At each end of a servo motor's stator core, an insulating piece must carry the end turns of twelve coils, 24 turns of 0.63 mm wire each, at least 3 mm from the steel, with the winding at 120 °C on a 340 V supply. Measured from the core's end face and axis, the core has a 25.4 mm bore, twelve 3.4 mm teeth, the first at 0°, with tips ending at radius 13.8 and slot floors at 21.5, 1.6 mm holes at radius 22.9 at 0° and 180°, and a 2.1 x 1.2 mm notch in its rim at 270°; slot liners of 0.25 mm paper stand out 3.2 mm; the housing's bore is 49.4 mm, and wider at the end with the posts. At one end, twenty-four 0.9 mm posts stand at radius 23.15, 7.5° to each side of every tooth, and enter a ring-shaped circuit board that rests 9.5 mm above the core; 2,000 pieces are needed a year.

Twelve saddles, twenty-four post seats and fine walls in one piece call for a moulding, and 2,000 a year repay a plain two-plate tool. PBT-GF30 V0 is stiff, flame-retardant and stands the winding's heat. The upstanding walls have 0.7° of draft for a straight pull.

Each tooth gets a saddle 3.9 mm high, with a lip that turns the wire clear of the liner's edge. A plain saddle, 3.2 mm wide to fit between the papers, would not spare them: the tooth with its paper is 3.9 mm wide, so a tight wire would bend down over the paper's edge, 0.35 mm outside the saddle, and could crush it. The lip covers the paper: it is 4.1 mm wide, with its underside 3.3 mm and its top 3.9 mm above the steel. The lower half of the tool reaches up through the slots and forms the sides below the lip, so their draft is turned round. The two halves meet at the lip's lower edge, beside the wire, so that edge must be free of flash. The coil, 2.8 mm deep at its outer end, reaches 6.7 mm, still below the top of the outer wall. Its inner end, 0.9 mm deep, reaches 4.8 mm. At the motor's front that would leave only 2.8 mm of air to the boss of the aluminium flange, where 3 mm is due, so the flange's designer is asked to make that boss 0.2 mm shorter, which leaves 3.0 mm. The saddle's top edges are rounded 0.4 mm for the enamel, and it is cored from below to keep the walls even.

Cheeks 5.5 mm high stop the coil from sliding into the bore. A twelve-sided wall 7 mm high holds it on the outside. Behind that wall, bosses take the posts in holes 3 mm deep, so each post ends 4 mm above the steel. Six pillars, 9.5 mm high, carry the board. Two pegs locate the piece, and its 49.1 mm rim clears the housing.

The part in build123d (millimetres):

```python
"""End insulator."""

from math import cos, radians, sin, tan
from build123d import *

lead_in = 0.3
stator_bore_d = 50
stator_pin = (2, 4)  # ISO 2338, underneath; it clocks the stack
stator_pin_reach = 1  # into the bore
teeth = 12
stack_notch = (stator_pin[0] + 0.1, stator_pin_reach + 0.2)  # width and depth, for the stator pin
stack_bore_d = 25.4
tooth_w = 3.4
tooth_tip = 13.8
tooth_root = 21.5
slot_mouth = 2.2  # passes the 1.5 winding needle between the liner's two flaps
slot_r = 0.3
peg_r = 22.9
peg_d = 1.4
peg_l = 2
liner_lap = 3.2  # beyond each end of the stack, for creepage
liner_play = 0.1
insulator_t = 1.6
insulator_wall = 1.2
insulator_d = 49.1
insulator_bore_d = 25.4
lip_h = liner_lap + 0.1  # the underside of the saddle's lip, just above the liner's edge
lip_w = 4.1  # covers a tooth with its paper, 3.9 across
saddle_h = lip_h + 0.6  # the saddle's top, where the wire turns
saddle_core = (7, 1.2)
winding_edge_r = 0.4
insulator_h = 7
cheek_w = 4.4
cheek_h = 5.5
pillar_d = 1.6
pillar_r = 23.3
pillar_h = 9.5
draft = 0.7
post_hole_d = 1
post_hole_l = 3
post_r = 23.15
post_turn = 7.5  # degrees to each side of a tooth: its coil's start and end
post_boss_d = 2.7
on_base = (Align.CENTER, Align.CENTER, Align.MIN)
from_top = (Align.CENTER, Align.CENTER, Align.MAX)


def polar(r, angle):
    return r * cos(radians(angle)), r * sin(radians(angle))


def rotated(points, angle):
    c, s = polar(1, angle)
    return [(x * c - y * s, x * s + y * c) for x, y in points]


tooth_angles = [k * 360 / teeth for k in range(teeth)]
peg_holes = [(peg_r, 0), (-peg_r, 0)]
post_angles = [a + side * post_turn for a in tooth_angles for side in (-1, 1)]
post_holes = [polar(post_r, a) for a in post_angles]


def beside_slot(x, gap):
    """So far out along a tooth, at the edge of a gap of that width in the middle of the next slot."""
    half_pitch = radians(180 / teeth)
    return x, x * tan(half_pitch) - gap / 2 / cos(half_pitch)


def other_side(points):
    """Mirrored in the middle of the slot."""
    return rotated([(x, -y) for x, y in points[::-1]], 360 / teeth)


def slot_outline(inset=0, mouth=slot_mouth):
    """The slot between the tooth along x and the next one, open to the bore."""
    tip, root, flank = tooth_tip + inset, tooth_root - inset, tooth_w / 2 + inset
    side = [beside_slot(stack_bore_d / 2 - 1, mouth), beside_slot(tip, mouth), (tip, flank), (root, flank)]
    return side + [beside_slot(root, 0)] + other_side(side)


slot_rounded = (2, 3, 5, 6)


def slot_face(inset=0):
    points = slot_outline(inset)
    with BuildSketch() as slot:
        Polygon(*points, align=None)
        fillet([slot.vertices().sort_by_distance((*points[k], 0))[0] for k in slot_rounded], slot_r)
    return slot.sketch


notch_floor = stator_bore_d / 2 - stack_notch[1]


def notch_face():
    with BuildSketch() as notch:
        with Locations((0, -notch_floor)):
            RectangleRounded(stack_notch[0], 2 * stack_notch[1], slot_r, align=(Align.CENTER, Align.MAX))
    return notch.sketch


slot, notch = slot_face(-liner_play), notch_face()
wall_at, cheek_to = tooth_root + liner_play, tooth_tip - liner_play
lean, wall_h = tan(radians(draft)), insulator_h - insulator_t
slot_top = slot_face(lip_h * lean - liner_play)  # under the lip, narrower by the draft
with BuildPart() as insulator:
    with BuildSketch():
        Circle(insulator_d / 2)
        Circle(insulator_bore_d / 2, mode=Mode.SUBTRACT)
        add(notch, mode=Mode.SUBTRACT)
    extrude(amount=insulator_t)
    top = Plane.XY.offset(insulator_t)
    with BuildSketch(top):
        RegularPolygon(wall_at + insulator_wall, teeth, major_radius=False, rotation=180 / teeth)
    extrude(amount=wall_h, taper=draft)
    with Locations(top):
        with Locations(*post_holes):
            Cone(post_boss_d / 2, post_boss_d / 2 - wall_h * lean, wall_h, align=on_base)
        with PolarLocations(pillar_r, teeth // 2, 180 / teeth):
            Cone(pillar_d / 2, pillar_d / 2 - (pillar_h - insulator_t) * lean, pillar_h - insulator_t, align=on_base)
    with BuildSketch(top):
        RegularPolygon(wall_at, teeth, major_radius=False, rotation=180 / teeth)
    extrude(amount=wall_h, taper=-draft, mode=Mode.SUBTRACT)
    with BuildSketch(top):
        with PolarLocations((insulator_bore_d / 2 + cheek_to) / 2, teeth):
            Rectangle(cheek_to - insulator_bore_d / 2, cheek_w)
    extrude(amount=cheek_h - insulator_t, taper=draft)
    with BuildSketch(*[Plane((*polar(cheek_to - slot_r, a), insulator_t), x_dir=polar(1, a + 90), z_dir=polar(1, a)) for a in tooth_angles]) as saddle:
        Trapezoid(lip_w + 2 * lean * (lip_h - insulator_t), saddle_h - insulator_t, 90 - draft, align=(Align.CENTER, Align.MIN))
        fillet(saddle.vertices().group_by(Axis.Y)[-1], winding_edge_r)
    extrude(amount=wall_at - cheek_to + 2 * slot_r)
    with BuildSketch():
        add(slot)
    with BuildSketch(Plane.XY.offset(lip_h)):
        add(slot_top)
    slot_core = loft(mode=Mode.PRIVATE)  # the tool's lower half, which reaches up through the slots to the lips
    with PolarLocations(0, teeth):
        add(slot_core, mode=Mode.SUBTRACT)
    with BuildSketch():
        with PolarLocations((cheek_to + wall_at) / 2, teeth):
            SlotOverall(*saddle_core)
    extrude(amount=saddle_h - insulator_wall, taper=draft, mode=Mode.SUBTRACT)
    with Locations(Plane.XY.offset(insulator_h)), Locations(*post_holes):
        Hole(post_hole_d / 2, post_hole_l)
    with Locations(*peg_holes):
        Cylinder(peg_d / 2, peg_l, align=from_top)
    chamfer(insulator.edges().group_by(Axis.Z)[0], lead_in)

result = insulator.part
```
